Between a motor plate and the right-angle gearbox hanging below it runs a shaft coupling, 32 mm in diameter, at up to 1,400 rpm. Design what holds the two in line and encloses the coupling. The gearbox has a 64 mm square flange, a centring rim 44 mm in diameter and 3 mm high, and four 5.5 mm holes on a 47 mm square. The motor plate's underside is 62 mm above that flange; it has a 50 mm bore on the same axis and the same four holes. The coupling's upper clamp screw, 49 mm above the flange and 11 mm off the axis, can be tightened only once everything is together. Gearbox and brush weigh 1.6 kg, and the peak torque is 1.1 N m. A plate stands 38 mm behind the axis. 40 are needed a year.

Alignment matters most, since the coupling joins two shafts that have bearings of their own. A single bore of 44.05 mm runs right through: its lower end fits the gearbox's rim, and it clears the coupling by 6 mm all round. On top, a spigot 49.95 mm in diameter and 3 mm high enters the motor plate.

The body is 63.5 mm square bar, close to the gearbox flange in size and clear of the plate behind. Four 5.5 mm holes run its full length, so long screws clamp motor plate, housing and gearbox in one stack, and the housing needs no threads.

An 8 mm hole in the front face, 49 mm up and 11 mm off centre, lets a key reach the upper clamp screw. The lower one is tightened before the housing goes on. The key hole stays open while the coupling turns, only 16 mm behind the front face. A round hole of 12 mm would let a finger in to it, and ISO 13857 asks for 80 mm behind one; 8 mm still passes the key and needs only 5 mm. Aluminium bar is sawn, milled from both ends and anodised.

The model, in build123d:

```python
"""Coupling housing."""

from build123d import *

UP = (0, 0, 1)
DOWN = (0, 0, -1)
FRONT = (0, -1, 0)
SIDES = (-1, 1)
CLEAR = {3: 3.4, 4: 4.5, 5: 5.5, 6: 6.6, 8: 9, 10: 11}
BRUSH_Z = 1035
MOTOR_PLATE_Z = 1181
GEARBOX_FLANGE_Z = 84
GEARBOX_PILOT = 44
GEARBOX_SCREWS = 23.5
HOUSING, HOUSING_SPIGOT, HOUSING_KEY_HOLE = 63.5, 50, (11, 49)
HOUSING_H = MOTOR_PLATE_Z - BRUSH_Z - GEARBOX_FLANGE_Z


def square(half):
    return [(sx * half, sy * half) for sx in SIDES for sy in SIDES]


def rod(start, way, d, length, mode=Mode.ADD):
    with Locations(Plane(start, z_dir=way).location):
        Cylinder(d / 2, length, align=(Align.CENTER, Align.CENTER, Align.MIN), mode=mode)


def outline(points, plane=Plane.XY):
    """A sketch through corners (u, v), or (u, v, radius) where they are rounded."""
    with BuildSketch(plane) as sketch:
        with BuildLine():
            Polyline(*[p[:2] for p in points], close=True)
        make_face()
        for u, v, radius in (p for p in points if len(p) == 3):
            fillet(sketch.vertices().sort_by_distance((u, v, 0))[0], radius)
    return sketch.sketch


def turned(points, mode=Mode.ADD):
    """Revolves the half section (radius, z) about Z."""
    revolve(outline(points, Plane.XZ), Axis.Z, mode=mode)


def sink(points, face, section):
    """Cuts a hole of the half section (radius, depth) at each point of a face that looks along face."""
    with BuildPart() as cutter:
        turned([(0, 0), *[(r, -depth) for r, depth in section]] + ([(0, -section[-1][1])] if section[-1][0] else []))
    with Locations(*[Plane(p, z_dir=face).location for p in points]):
        add(cutter.part, mode=Mode.SUBTRACT)


def holes(points, face, d, depth, lead_in=0):
    sink(points, face, [(d / 2 + lead_in, 0), (d / 2, lead_in), (d / 2, depth)] if lead_in else [(d / 2, 0), (d / 2, depth)])


with BuildPart() as housing:
    Box(HOUSING, HOUSING, HOUSING_H, align=(Align.CENTER, Align.CENTER, Align.MIN))
    rod((0, 0, HOUSING_H), UP, HOUSING_SPIGOT - 0.05, 3)
    chamfer(housing.edges().group_by(Axis.Z)[-1], 0.5)
    holes([(0, 0, 0)], DOWN, GEARBOX_PILOT + 0.05, HOUSING_H + 3, 0.5)
    holes([(x, y, HOUSING_H) for x, y in square(GEARBOX_SCREWS)], UP, CLEAR[5], HOUSING_H)
    holes([(HOUSING_KEY_HOLE[0], -HOUSING / 2, HOUSING_KEY_HOLE[1])], FRONT, 8, HOUSING / 2)  # reaches the coupling's clamp screw, and keeps fingers out

result = housing.part
```
